Needed: the nut that carries a taping head up and down its adjusting screw, 100 a year. The screw is M6 x 1, vertical, turned by hand at set-up and often left for weeks in card dust.

Measure from the head plate's back face, z = 0, with the screw at x = 0. The screw's axis is at z = -6.5. A fixed plate lies at z = -13. On it stand two rails whose inner edges are at x = ±21, and the nut travels between them. M4 screws come through the head plate at x = ±16 and reach 10.5 mm past its back face. Take their height as y = 0: a lock nut on the screw stops the travel at y = -7, and slide blocks sit above y = 22.

Pressing tape pushes the head upward with up to 70 N.

The space between rails and plates almost draws this nut. At 41 mm long it clears each rail by 0.5 mm, and at 12.5 mm deep it clears the fixed plate by 0.5 mm.

I choose C360 brass, because it runs on a threaded rod without seizing when it is dry and dusty, and it mills and taps easily. It needs no finish.

The body is 14 mm high, which puts its lower face at the stop and gives 14 turns of M6 thread. Shared among them, 70 N is 5 N a turn, so wear stays low. The M4 holes are threaded right through the 12.5 mm depth, so the screws' full 10.5 mm of reach holds. The M6 thread is cut in the jig, parallel to the face that lies on the head plate's back.

CAD program (build123d, mm):

```python
"""Height nut."""

from build123d import *

ZP = Rot(0, 0, 0)
YP = Rot(-90, 0, 0)
BELOW = (Align.CENTER, Align.CENTER, Align.MAX)


def on(face, points, frame=Location()):
    return [frame * Pos(*point) * face for point in points]


def row(count, pitch, middle=0):
    return [middle + (k - (count - 1) / 2) * pitch for k in range(count)]


RAIL_12 = dict(w=12, h=8, pitch=25, screw=3, sink=4.5, top=13, gap=3, wide=27, long=45.4, steel=32.4, along=20, across=20, deep=3.5)
FRONT_T = 10
LEAD_D = 6
LEAD_Z = 16.5
NUT_L = 41
NUT_H = 14
NUT_T = 12.5
NUT_HOLES = row(2, 32)


def drilled(d, depth, places):
    with Locations(places):
        Cylinder(d / 2, depth, align=BELOW, mode=Mode.SUBTRACT)


NUT_MOUTH = Pos(0, NUT_H / 2, LEAD_Z - FRONT_T - RAIL_12["top"]) * YP

with BuildPart() as nut:
    Box(NUT_L, NUT_H, NUT_T, align=BELOW)
    drilled(4, NUT_T, on(ZP, [(x, 0, 0) for x in NUT_HOLES]))
    drilled(LEAD_D, NUT_H, [NUT_MOUTH])

result = nut.part
```
